This piece is the front end of a 60 mm square servo motor: it bolts the motor to a machine and holds the front bearing and oil seal. Heights count from the mounting face toward the motor. The machine takes a 50 h7 pilot 3 mm high and four M4 screws on a 70 mm circle, on the diagonals. The seal (26 x 7 mm) lies from -2.7 to 4.3 mm. The bearing (35 x 11 mm) lies from 7.5 to 18.5 mm, floats on a wave washer 34.6 mm wide and 1.7 mm high, and carries 304 N across the shaft. The frame starts at 7.5 mm with a 57 mm register 2.5 mm deep and four M3 threads, one to a side, 26.5 mm out from the axis and 16.7 mm anticlockwise of the side's middle as seen from the motor, whose screw heads must stay below the mounting face. Within 25 mm of the axis, windings start at 18.7 mm. Oil wets the front; 30,000 are needed a year.

Many diameters share one axis here, on a shape full of webs. At 30,000 a year that suits a die casting in A380, turned on both sides where it fits something.

The bearing presses on its seat with only 304 N/(35 × 11 mm) = 0.8 MPa, so plain aluminium will do. Its boss is 40 mm across, a 2.5 mm wall, and ends at 18.5 mm, just short of the windings. A 1.5 mm web with a 23 mm opening separates seal and wave washer.

A cored well round the boss and four pockets in the pilot's face keep thick metal out of the casting. Eight ribs, 2 mm thick at the top, tie boss to rim across the well. The outside has 1.5° of draft and the well 2°.

The M3 heads are 3 mm high and lie in open notches 3.4 mm deep, with 4.1 mm of metal under them. A 2 mm spigot centres the flange in the frame.

The part in CadQuery (millimetres):

```python
"""Flange."""

import math
import cadquery as cq

BODY = 60
RECESS_AT, RECESS_R, EDGE_R = 20, 5.5, 1.8  # corner recesses for the mounting screws
SCREW_OUT, SCREW_SIDE = 26.5, 16.7  # body screws, into the frame, one to a side
NOTCH_W = 6.5  # round the heads of the body screws
FRAME_Z = 7.5
SPIGOT_D = 57
SPIGOT_H = 2
SPIGOT_BORE = 54
SLIP = 0.03
LEAD_IN = 0.3
CLEAR = {2: 2.4, 2.5: 2.9, 3: 3.4}
FLANGE_T, FLANGE_CORNER_D, FLANGE_CORNER_R, FLANGE_DRAFT = 6.5, 80, 1.5, 1.5
PILOT_D, PILOT_FIT, PILOT_H = 50, 0.01, 3  # h7
MOUNT_PCD, MOUNT_ANGLES, MOUNT_HOLE = 70, (45, 135, 225, 315), 4.5  # for four M4 screws
FLANGE_NOTCH_H = 3.4
FACE_POCKET_R, FACE_POCKET_W, FACE_POCKET_H, FACE_POCKET_ARC = 19, 5, 2.5, 50
FLANGE_WEB_Z, FLANGE_BOSS_D, FLANGE_RIBS, FLANGE_RIB_T = 2.5, 40, 8, 2
CAST_R, CORE_DRAFT, RIB_DRAFT = 0.8, 2, 3
FRONT_BEARING, FRONT_BEARING_Z = (15, 35, 11), 7.5  # 6202, floating
SEAL, SEAL_Z, SEAL_STOP_D = (15, 26, 7), -2.7, 23  # its spring faces the driven machine's oil
WAVE_H = 1.7
WAVE_Z = FRONT_BEARING_Z - WAVE_H
FRONT_BOSS_Z = FRONT_BEARING_Z + FRONT_BEARING[2]


def polar(r, angle):
    return r * math.cos(math.radians(angle)), r * math.sin(math.radians(angle))


def tan(angle):
    return math.tan(math.radians(angle))


def on_circle(diameter, angles):
    return [polar(diameter / 2, a) for a in angles]


SIDES = [90 * k for k in range(4)]
BODY_SCREWS = [(SCREW_OUT, SCREW_SIDE), (-SCREW_SIDE, SCREW_OUT), (-SCREW_OUT, -SCREW_SIDE), (SCREW_SIDE, -SCREW_OUT)]


def turned(shape, angle):
    return shape.rotate((0, 0, 0), (0, 0, 1), angle)


def body_section(z, height):
    """A slice of the body, from z up."""
    plane = cq.Workplane("XY", origin=(0, 0, z))
    recesses = (
        plane.rarray(BODY, BODY, 2, 2)
        .rect(BODY - 2 * RECESS_AT, BODY - 2 * RECESS_AT)
        .extrude(height)
        .edges("|Z")
        .fillet(RECESS_R)
    )
    return (
        plane.rect(BODY, BODY)
        .extrude(height)
        .cut(recesses)
        .edges("|Z")
        .filter(lambda e: max(abs(e.Center().x), abs(e.Center().y)) > BODY / 2 - 0.01)
        .fillet(EDGE_R)
    )


def revolved(points):
    """A closed outline of (radius, z) points, revolved about z."""
    return cq.Workplane("XZ").polyline(points).close().revolve(360, (0, 0, 0), (0, 1, 0))


def cored_well(outline, ribs, rib_t, rib_top):
    """A ring-shaped room with the (radius, z) outline, its floor rounded, crossed by ribs at these angles."""
    (inner, _), *_, (outer, _) = outline
    floor = min(z for _, z in outline)
    top, foot = rib_t / 2, rib_t / 2 + (rib_top - floor) * tan(RIB_DRAFT)
    rib = (
        cq.Workplane("YZ", origin=(inner - 1, 0, 0))
        .polyline([(-foot, floor), (foot, floor), (top, rib_top), (-top, rib_top)])
        .close()
        .extrude(outer - inner + 2)
    )
    well = revolved(outline)
    for a in ribs:
        well = well.cut(turned(rib, a))
    return well.edges().filter(lambda e: e.Center().z < rib_top - 0.01).fillet(CAST_R)


def face_pocket():
    """An arc-shaped slot with round ends, centred on 45 degrees."""
    r, w = FACE_POCKET_R, FACE_POCKET_W / 2
    start, end = 45 - FACE_POCKET_ARC / 2, 45 + FACE_POCKET_ARC / 2
    tip = math.hypot(r, w)
    lean = math.degrees(math.atan2(w, r))
    return (
        cq.Workplane("XY", origin=(0, 0, -PILOT_H))
        .moveTo(*polar(r + w, start))
        .threePointArc(polar(r + w, 45), polar(r + w, end))
        .threePointArc(polar(tip, end + lean), polar(r - w, end))
        .threePointArc(polar(r - w, 45), polar(r - w, start))
        .threePointArc(polar(tip, start - lean), polar(r + w, start))
        .close()
        .extrude(FACE_POCKET_H, taper=3 * CORE_DRAFT)
        .faces(">Z")
        .edges()
        .fillet(CAST_R)
    )


def flange_body():
    """Origin on the mounting face."""
    c, end, rim, lean = LEAD_IN, FRAME_Z + SPIGOT_H, SPIGOT_BORE / 2, tan(CORE_DRAFT)
    pilot, spigot, boss = (PILOT_D - PILOT_FIT) / 2, (SPIGOT_D - SLIP) / 2, FLANGE_BOSS_D / 2
    seal, bearing, stop_z = SEAL[1] / 2, FRONT_BEARING[1] / 2, SEAL_Z + SEAL[2]

    plate = (
        cq.Sketch()
        .rect(BODY, BODY)
        .circle(FLANGE_CORNER_D / 2, mode="i")
        .vertices()
        .fillet(FLANGE_CORNER_R)
    )
    flange = (
        cq.Workplane("XY", origin=(0, 0, FLANGE_T))
        .placeSketch(plate)
        .extrude(-FLANGE_T, taper=FLANGE_DRAFT)
        .union(body_section(FLANGE_T, FRAME_Z - FLANGE_T))
        .union(revolved([(0, -PILOT_H), (pilot - c, -PILOT_H), (pilot, c - PILOT_H), (pilot, 0), (spigot, 0),
                         (spigot, end - c), (spigot - c, end), (rim - 1, end), (rim - 1, FRONT_BOSS_Z), (0, FRONT_BOSS_Z)]))
        .cut(cored_well([(boss, FRONT_BOSS_Z), (boss + (FRONT_BOSS_Z - FLANGE_WEB_Z) * lean, FLANGE_WEB_Z),
                         (rim - (end - FLANGE_WEB_Z) * lean, FLANGE_WEB_Z), (rim, end), (rim, FRONT_BOSS_Z)],
                        range(0, 360, 360 // FLANGE_RIBS), FLANGE_RIB_T, FLANGE_T))
    )

    pocket = face_pocket()  # in the pilot's face
    for side in SIDES:
        flange = flange.cut(turned(pocket, side))

    # seats of oil seal and front bearing
    flange = flange.cut(revolved([(0, -PILOT_H), (seal + c, -PILOT_H), (seal, 3 * c - PILOT_H), (seal, stop_z), (SEAL_STOP_D / 2, stop_z),
                                  (SEAL_STOP_D / 2, WAVE_Z), (bearing, WAVE_Z), (bearing, FRONT_BOSS_Z - c), (bearing + c, FRONT_BOSS_Z),
                                  (0, FRONT_BOSS_Z)]))

    # a slot with a round end at each body screw, open to the side
    notch = (
        cq.Workplane("XY", origin=(0, 0, FLANGE_NOTCH_H))
        .center(SCREW_OUT + NOTCH_W, SCREW_SIDE)
        .slot2D(3 * NOTCH_W, NOTCH_W)
        .extrude(-FLANGE_NOTCH_H, taper=-CORE_DRAFT)
    )
    for side in SIDES:
        flange = flange.cut(turned(notch, side))
    return flange


result = (
    flange_body()
    .copyWorkplane(cq.Workplane("XY", origin=(0, 0, FRONT_BOSS_Z)))
    .pushPoints(BODY_SCREWS)
    .hole(CLEAR[3])
    .pushPoints(on_circle(MOUNT_PCD, MOUNT_ANGLES))
    .hole(MOUNT_HOLE)
)
```
